A fan draws solvent vapour out of a fraction collector. Between the fan and the laboratory's extraction hose, a duct has to cross the electronics bay without leaking into it.

Distances run from the fan's outlet face:

- The fan is 60 mm square, with a 56 bore and four M4 screws on a 50 mm square.
- The rear panel lies from 56.5 to 58, with a 61 mm hole on the fan's axis.
- The hose has a 60 mm bore and needs at least 15 mm to grip behind the panel.
- At the fan's outlet there is room for 75 x 75.
- Vapour of hexane, acetone and dichloromethane at room temperature; no load but the hose.
- 600 a year.

A flanged tube is an easy two-part moulding, and polypropylene suits a part that meets only vapour and bears only a hose.

The flange is 66 square and 3 thick, and covers the fan's outlet. Its four 4.5 holes on the 50 square leave the M4 heads nearly 2 mm clear of the tube. It meets the fan on a land only 2 wide at the middle of each side, where a dry joint would leak vapour into the bay. So a gasket of expanded PTFE, 0.5 thick and 60 square with a 56 hole and four 4.5 screw holes, goes between them under the same screws. It withstands all three solvents, and the tube's wall stands right behind the narrow land and presses on it.

The tube is 60 across at the flange and leans in by half a degree, so it leaves the mould and the hose starts easily on its 58.7 end. Where it crosses the panel it is about 59, with 1 mm of room all round in the hole. It is 75 long, so with the gasket a good 17 stand out for the hose. The bore starts at 55 and tapers alike, which keeps the wall at 2.5 and draws the core out through the flange.

Behind the panel the tube is 1 to 1.3 slimmer than the hose's 60 bore, so the hose doesn't grip by itself. A worm-drive hose clip with a 9 mm band must draw it tight; the 17 leave room for it. The model has neither the gasket nor the clip yet.

The part in build123d (millimetres):

```python
"""Exhaust spigot. ."""

from math import radians, tan
from build123d import *

X = Vector(1, 0, 0)
Z = Vector(0, 0, 1)


def corners(x, y):
    return [(i * x, j * y) for i in (-1, 1) for j in (-1, 1)]


WALL = 3
DRAFT = 1
RIB_DRAFT = 0.5
CLEAR = {3: 3.4, 4: 4.5, 5: 5.5}
FAN_HOLES = corners(25, 25)
SPIGOT_D = 60
SPIGOT_L = 75
SPIGOT_FLANGE = 66


def slab(w, d, r, z0, z1, draft=0, at=((0, 0),), wall=0, mode=Mode.ADD):
    """A rounded rectangle, or a ring of that wall, drawn at z0 and leaning in by draft on its way to z1."""
    with BuildSketch(Plane.XY.offset(z0)) as plan:
        with Locations(*at):
            RectangleRounded(w, d, r) if r else Rectangle(w, d)
            if wall:
                RectangleRounded(w - 2 * wall, d - 2 * wall, r - wall, mode=Mode.SUBTRACT)
    faces = [face if z1 > z0 else -face for face in plan.sketch.faces()]
    for face in faces:
        extrude(face, amount=abs(z1 - z0), taper=draft, mode=mode)


def bosses(d, spots, z0, z1, draft=0, mode=Mode.ADD):
    """Round posts, d across at z0."""
    slim = d / 2 - abs(z1 - z0) * tan(radians(draft))
    with Locations(*[Plane((x, y, z0), X, Z if z1 > z0 else -Z) for x, y in spots]):
        if draft:
            Cone(d / 2, slim, abs(z1 - z0), align=(Align.CENTER, Align.CENTER, Align.MIN), mode=mode)
        else:
            Cylinder(d / 2, abs(z1 - z0), align=(Align.CENTER, Align.CENTER, Align.MIN), mode=mode)


def holes(d, depth, mouths, way):
    """Holes that start at the mouths and run along way."""
    with Locations(*[Plane(Vector(mouth), z_dir=way) for mouth in mouths]):
        Cylinder(d / 2, depth, align=(Align.CENTER, Align.CENTER, Align.MIN), mode=Mode.SUBTRACT)


def on(z, spots):
    return [(x, y, z) for x, y in spots]


with BuildPart() as spigot:
    slab(SPIGOT_FLANGE, SPIGOT_FLANGE, 6, 0, WALL, DRAFT)  # seats on a gasket of expanded PTFE, 0.5 thick
    bosses(SPIGOT_D, [(0, 0)], WALL, SPIGOT_L, RIB_DRAFT)
    bosses(SPIGOT_D - 5, [(0, 0)], 0, SPIGOT_L, RIB_DRAFT, Mode.SUBTRACT)
    holes(CLEAR[4], WALL, on(0, FAN_HOLES), Z)

result = spigot.part
```
